- One arm of a crossed pair in a scissor stack, at a level that carries no lifting cylinder bracket.
- Datum: the middle pivot. The others lie 1,190 mm to each side on the same straight line. At each pivot a steel tube of 60 mm diameter passes through and is welded in.
- The next parallel arm comes to rest 140 mm away, centre to centre, on 20 mm buffers with M5 studs, 1,130 mm either side of the middle.
- Width: about 90 mm is free between the parts at its sides.
- Cables are tied along one side by push-in ties for 6.5 mm holes.
- Worst load, as the stack leaves its rest: 3 kNm of bending at the middle pivot, together with 85 kN of thrust along the arm.
- Every kilogram here is lifted up to 13 m. Indoor use.
- 4,000 a year.

Bending and thrust act together, and weight counts, so a hollow section suits. The buffers leave 120 mm of depth and the neighbours about 90 mm of width; stock 120 x 80 x 5 mm S355 tube fits. It is sawn to 2,490 mm, bored and drilled.

The middle bore is the weakest place. With 60.3 mm taken from both side walls, bending gives about 53 MPa and thrust about 69, some 120 MPa together. An 8 mm wall would lower that but add 18 kg.

The bores go through both walls in one setting, which keeps the three pivots in line and lets the cross tubes be welded on each face. Their 0.3 mm of play lets the tubes slide in. The arm runs 55 mm past its end pivots, leaving about 25 mm of wall beyond each bore.

The buffers screw into the top wall. Eight tie holes lie on the middle line of one side, where bending is least.

The part in CadQuery (millimetres):

```python
"""Inner arm."""

import cadquery as cq

FIT = 0.3
ARM = 2380
ARM_END = 55
ARM_W = 80
ARM_H = 120
ARM_WALL = 5
STATIONS, PADS = (-ARM / 2, 0, ARM / 2), (-1130, 1130)
TIES = (-1100, -780, -450, -120, 120, 450, 780, 1100)  # push-in cable ties on the inner arms
BOSS_D = 60


def rounded_bar(w, h, r, length):
    """Bar along x with rounded long edges, centred on the origin."""
    return cq.Workplane("YZ").rect(w, h).extrude(length / 2, both=True).edges("|X").fillet(r)


def box_tube(w, h, wall, length):
    bore = rounded_bar(w - 2 * wall, h - 2 * wall, wall, length)
    return rounded_bar(w, h, 2 * wall, length).cut(bore)


def drill(plane, d, length, points, origin=(0, 0, 0)):
    """Cylinders normal to the plane with their middles at the points."""
    return (
        cq.Workplane(plane, origin=origin)
        .pushPoints(points)
        .circle(d / 2)
        .extrude(length / 2, both=True)
    )


result = (
    box_tube(ARM_W, ARM_H, ARM_WALL, ARM + 2 * ARM_END)
    .cut(drill("XZ", BOSS_D + FIT, ARM_W, [(x, 0) for x in STATIONS]))
    .cut(drill("XY", 5, 20, [(x, 0) for x in PADS], origin=(0, 0, ARM_H / 2)))
    .cut(drill("XZ", 6.5, 20, [(x, 0) for x in TIES], origin=(0, ARM_W / 2, 0)))
)
```
